A toy igloo stands on this snowdrift, which includes its lowest course of blocks. Sizes in mm: heights from the table, F forward of the igloo's axis.
- Next course: outside radius 25.5 at height 19.9, its edge dipping 1 between F 9.5 and F −1.8; peg holes 1.9 across flats at radius 19.6, 58° and 135° either side of the door.
- Entrance arch: two tabs 4 wide, 8 either side of centre, F 24.7–26.1, down to height 3.6; collar 29.0 wide, back to F 19.5.
- Contact holder: back face at F 23.5 on the centre line, between two boxes 6.2 apart that run back to F 14.3; a docking shove of 20 N at height 20 must not push it off its pegs.
- Two lead connectors: 2 wide, 7.4 either side, F 12.3–20.3, underside at 5.6.
- Docked penguin's rump: height 4 at F 36.7, 5.2 at F 34.2.
- Footprint within 85 × 85.
- 60,000 a year.

The docking shove settles the main feature. A buttress on the centre line stands 0.05 mm behind the contact holder at its foot. It is 1.5 mm thick, 13.5 long at the foot and rises to 22, so 20 N at height 20 bends it with less than 10 MPa.

The piece is injection-moulded ABS, open underneath, with a 1.7 mm skin on its 6 mm high drift. Drift and blocks come out of one mould without slides, because the wall leans inward as it rises.

Four 2 mm pegs, 3 long, stand on posts tied to the wall by ribs and press into the next course. The doorway is 29.2 wide for the 29.0 collar, and the tab slots are 0.04 tight.

Two details give room. Wells 0.6 deep clear the connectors, which hang 0.4 below the drift's top. A step cut 0.5 into the front keeps the drift off the penguin's rump, which it would otherwise touch at about height 4.

The model, in FreeCAD:

```python
"""Snow base. It stands on z = 0 with its door toward -x; the igloo's axis is at x = 51, so F = 51 - x."""

import math
import FreeCAD as App
import Part
from FreeCAD import Vector

FINE_DRAFT = 0.6
PEG_D = 2.0
PEG_LENGTH = 3.0
POST_D = 2.4
PRESS = 0.04
RUN, SLIP, LEAD = 0.2, 0.1, 0.3
CORNER = 0.6
LEFT = -1
RIGHT = 1
RIB = 1.1


def polar(centre, radius, angle):
    return centre[0] + radius * math.cos(math.radians(angle)), centre[1] + radius * math.sin(math.radians(angle))


PRONG_Y = 7.4
DOOR_X, DOOR_T = 24.9, 1.4
DOOR_BACK = DOOR_X + DOOR_T
HOLDER_WALL = 1.2
IGLOO_X, BASE_X, BASE_H, BASE_WALL = 51.0, 46.0, 6.0, 1.7
SNOW = [  # azimuth, radius at the floor, radius of the flat top
    (0, 37.0, 24.5), (11, 36.0, 25.4), (21, 33.7, 27.0), (32, 35.0, 28.7), (43, 36.4, 29.8), (54, 34.8, 27.8),
    (65, 32.8, 25.0), (76, 34.5, 24.8), (87, 36.4, 25.8), (97, 35.3, 26.4), (108, 33.8, 27.0), (119, 35.3, 27.2),
    (130, 37.0, 27.2), (141, 36.2, 27.0), (152, 34.8, 26.8), (166, 35.7, 26.5), (180, 36.5, 26.5)]
BANK = [(0, 0), (0.2, 0.04), (0.45, 0.2), (0.7, 0.46), (0.9, 0.76), (1, 1)]  # share of the height, share of the way in
STEP_W, STEP_DEPTH, STEP_Z = 16.0, 0.5, 1.5  # the path trodden up to the door
WELL_X, WELL_W, WELL_DEPTH = (30.2, 42.0), 3.2, 0.6  # room for the receptacles
BUTTRESS_END, BUTTRESS_Z = 41.0, 22.0
DOME_R, DOME_WALL, COURSES = 25.9, 1.9, (19.9, 39.9)  # the courses are stacked mouldings, which meet at these heights
VAULT = (24.9, COURSES[1])  # radius and height at the foot of the vault
JOINT_W, JOINT_DEPTH, SAG, SAG_X = 0.9, 0.7, 1.0, (-9.5, 1.8)  # the bevel on top of a course; the dip in the lower joint
GAPS = ((103, 165), 2.4, 1.6)  # azimuths, width above, width below
GAP_DEPTH = 0.7
DOME_PEGS, DOME_PEG_R, DOORWAY_END = (58, 135, 225, 302), 19.6, -15.0
ARCH_Z = 30.9
ARCH_IN = 12.9
ARCH_WALL = 1.6
ARCH_TAB_Y = 8.0
ARCH_TAB_W = 4.0


def peg(start):
    """A pin with a lead-in at its end."""
    shank = Part.makeCylinder(PEG_D / 2, PEG_LENGTH - LEAD, start)
    tip = Part.makeCone(PEG_D / 2, PEG_D / 2 - LEAD / 2, LEAD, start + Vector(0, 0, PEG_LENGTH - LEAD))
    return shank.fuse(tip)


def block(x, y, z):
    """A box between two values on each axis."""
    x, y, z = sorted(x), sorted(y), sorted(z)
    return Part.makeBox(x[1] - x[0], y[1] - y[0], z[1] - z[0], Vector(x[0], y[0], z[0]))


def polygon(points):
    return Part.makePolygon(points + [points[0]])


def smooth_loft(sections):
    return Part.makeLoft(sections, True, False, False, 8)


def about(middle, size):
    return middle - size / 2, middle + size / 2


def ring_through(points, z):
    curve = Part.BSplineCurve()
    curve.interpolate(Points=[Vector(x, y, z) for x, y in points], PeriodicFlag=True,
                      Parameters=[float(i) for i in range(len(points) + 1)])
    return Part.Wire([curve.toShape()])


def round_dome(radius, azimuth, z):
    x, y = polar((0, 0), radius, azimuth)
    return Vector(-x, -y, z)


def wall_radius(z):
    return DOME_R + (VAULT[0] - DOME_R) * (z - BASE_H) / (VAULT[1] - BASE_H)


def snow_bank(inset=0.0):
    """The drift as a solid, that far under its skin, and deeper under the step."""
    rows = SNOW + [(360 - a, b, c) for a, b, c in SNOW[-2:0:-1]]
    rings = []
    for up, inward in BANK:
        points = [round_dome(b + (c - b) * inward - inset * (1 + STEP_DEPTH * (min(a, 360 - a) < 15)), a, 0) for a, b, c in rows]
        rings.append(ring_through([(BASE_X + p.x, p.y) for p in points], up * (BASE_H - inset)))
    return smooth_loft(rings)


def dome_pegs(z):
    return [round_dome(DOME_PEG_R, a, z) for a in DOME_PEGS]


def bend(centre, start, end):
    """Start, middle and end of the shorter arc about a centre."""
    way = (start - centre) + (end - centre)
    return start, centre + way * ((start - centre).Length / way.Length), end


def course_plan(z, inset=0.0):
    """The outline of the room inside a course, round four posts for the pegs, each tied to the wall by a rib."""
    wall = wall_radius(COURSES[0]) - DOME_WALL - inset
    post, rib, corner = POST_D / 2 + inset, RIB / 2 + inset, CORNER + RUN - inset
    # centres of the rounded corners, where the rib meets the wall and the post
    side = rib + corner
    by_wall = math.sqrt((wall - corner) ** 2 - side ** 2)
    by_post = DOME_PEG_R + math.sqrt((post + corner) ** 2 - side ** 2)
    axis = Vector(0, 0, z)
    posts = []
    for a in DOME_PEGS:
        middle = round_dome(DOME_PEG_R, a, z)
        flanks = []
        for y in (LEFT, RIGHT):
            outer = round_dome(by_wall, a, z) + round_dome(y * side, a + 90, 0)
            inner = round_dome(by_post, a, z) + round_dome(y * side, a + 90, 0)
            on_wall = axis + (outer - axis) * (wall / (wall - corner))
            on_post = middle + (inner - middle) * (post / (post + corner))
            rib_outer = round_dome(by_wall, a, z) + round_dome(y * rib, a + 90, 0)
            rib_inner = round_dome(by_post, a, z) + round_dome(y * rib, a + 90, 0)
            flanks.append([bend(outer, on_wall, rib_outer), (rib_outer, rib_inner), bend(inner, rib_inner, on_post)])
        there, back = flanks[0], [stroke[::-1] for stroke in reversed(flanks[1])]
        posts.append(there + [(there[-1][-1], round_dome(DOME_PEG_R - post, a, z), back[0][0])] + back)
    strokes = []
    for k, around in enumerate(posts):
        following = posts[(k + 1) % len(posts)]
        strokes += around + [bend(axis, around[-1][-1], following[0][0])]
    return Part.Wire([(Part.Arc(*s) if len(s) == 3 else Part.LineSegment(*s)).toShape() for s in strokes])


def hollow():
    """The room inside the moulding: drawn downward with draft, and rounded where the walls meet the floor."""
    inset = (COURSES[0] - BASE_H) * math.tan(math.radians(FINE_DRAFT))
    room = Part.makeLoft([course_plan(COURSES[0]), course_plan(BASE_H, inset)], True, True)
    return room.makeFillet(CORNER, [e for e in room.Edges if e.CenterOfMass.z < BASE_H + 0.01])


def step():
    """The shallow path up the drift, over which the docked penguin's rump lies."""
    path = web([(STEP_Z, 0, DOOR_X - RIB, STEP_W), (BASE_H + 1, 0, DOOR_X - RIB + LEAD, STEP_W + 2 * LEAD)])
    return path.cut(snow_bank().translated(Vector(STEP_DEPTH, 0, -STEP_DEPTH)))


def wells():
    return [block(WELL_X, about(y * PRONG_Y, WELL_W), (BASE_H - WELL_DEPTH, BASE_H)) for y in (LEFT, RIGHT)]


def web(levels):
    """An upright rib on the centre line, through its (z, front, rear, thickness) at the bottom and at the top."""
    return Part.makeLoft([polygon([Vector(a, -t / 2, z), Vector(b, -t / 2, z), Vector(b, t / 2, z), Vector(a, t / 2, z)])
                          for z, a, b, t in levels], True, True)


def wall_cone(low, high):
    """The igloo's plain outside between two heights, with its seam in the doorway."""
    cone = Part.makeCone(wall_radius(low), wall_radius(high), high - low, Vector(0, 0, low))
    return cone.rotated(Vector(0, 0, 0), Vector(0, 0, 1), 180)


def under_joint():
    """All that lies under the lower joint, which dips once on each side."""
    z, far = COURSES[0], 2 * DOME_R
    dip = Part.BSplineCurve()
    dip.interpolate(Points=[Vector(SAG_X[0], -far, z), Vector(sum(SAG_X) / 2, -far, z - SAG), Vector(SAG_X[1], -far, z)],
                    InitialTangent=Vector(1, 0, 0), FinalTangent=Vector(1, 0, 0))
    rest = Part.makePolygon([Vector(x, -far, h) for x, h in
                             [(SAG_X[1], z), (far, z), (far, -1), (-far, -1), (-far, z), (SAG_X[0], z)]])
    return Part.Face(Part.Wire([dip.toShape()] + rest.Edges)).extrude(Vector(0, 2 * far, 0))


def joint_bevel():
    """What the lowest course's top edge gives up."""
    sections = []
    for a in range(26, 335, 4):
        share = (round_dome(wall_radius(COURSES[0]), a, 0).x - SAG_X[0]) / (SAG_X[1] - SAG_X[0])
        z = COURSES[0] - SAG * math.sin(math.pi * share) ** 2 * (0 < share < 1)
        corners = [(-1.4, 0.4), (1, 0.4), (1, -2)]
        sections.append(polygon([round_dome(wall_radius(z) + out * JOINT_DEPTH, a, z + up * JOINT_W) for out, up in corners]))
    return smooth_loft(sections)


def cove():
    """Rounds the corner where the drift, which falls away toward the rear, meets the wall."""
    bank = snow_bank()
    sections = []
    for a in range(24, 337, 8):
        spot = round_dome(DOME_R, a, 0) + Vector(IGLOO_X, 0, 0)
        plumb = Part.makeLine(spot - Vector(0, 0, 1), spot + Vector(0, 0, BASE_H + 1))
        z = max(v.Z for v in bank.common(plumb).Vertexes)
        top, middle, toe, heel = (round_dome(DOME_R + out * CORNER, a, z + up * CORNER) for out, up in ((-0.4, 1.5), (0.25, 0.25), (1.5, -0.9), (-1, -0.9)))
        sections.append(Part.Wire([Part.Arc(top, middle, toe).toShape(), Part.makeLine(toe, heel), Part.makeLine(heel, top)]))
    return smooth_loft(sections)


def make_snow_base():
    """The drift, and on it the lowest course of blocks."""
    igloo, foot, jamb = Vector(IGLOO_X, 0, 0), DOOR_BACK + HOLDER_WALL + 0.05, 2 * (ARCH_IN + ARCH_WALL + SLIP)
    doorway = web([(BASE_H, -DOME_R - 2, DOORWAY_END, jamb), (ARCH_Z, -DOME_R - 2, DOORWAY_END, jamb + 2 * LEAD)])
    room = hollow().fuse(doorway)
    base = snow_bank().fuse([wall_cone(BASE_H / 2, COURSES[0] + 1).translated(igloo), cove().translated(igloo)])
    base = base.common(under_joint().translated(igloo))
    base = base.cut([tool.translated(igloo) for tool in (joint_bevel(), *block_gaps(), room)]).removeSplitter()
    base = base.cut([snow_bank(BASE_WALL), step(), *wells()])
    base = base.fuse([peg(p + igloo) for p in dome_pegs(COURSES[0])])
    # a buttress takes the push of docking off the contact holder's pegs
    base = base.fuse(web([(BASE_H, foot, BUTTRESS_END, BASE_WALL - 0.2), (BUTTRESS_Z, foot + RUN, foot + 3, BASE_WALL - 0.6)]))
    return base.cut([block((DOOR_X + PRESS / 2, DOOR_BACK - PRESS / 2), about(y * ARCH_TAB_Y, ARCH_TAB_W - PRESS), (0, 10)) for y in (LEFT, RIGHT)])


def vee(spot, outward, sideways, width, depth):
    """The section of a V-shaped joint in a face at that spot."""
    return polygon([spot - outward * depth, spot + outward * depth + sideways * width, spot + outward * depth - sideways * width])


def block_gaps():
    """The upright joints of the lowest course, which narrow toward its foot."""
    azimuths, above, below = GAPS
    gaps = []
    for a in sorted({*azimuths, *(360 - a for a in azimuths)}):
        sections = [vee(round_dome(wall_radius(z), a, z), round_dome(1, a, 0), round_dome(1, a + 90, 0), width, GAP_DEPTH)
                    for z, width in ((BASE_H + SLIP, below), (COURSES[0] + 1, above))]
        gaps.append(Part.makeLoft(sections, True, True))
    return gaps


result = make_snow_base()
Part.show(result)
```
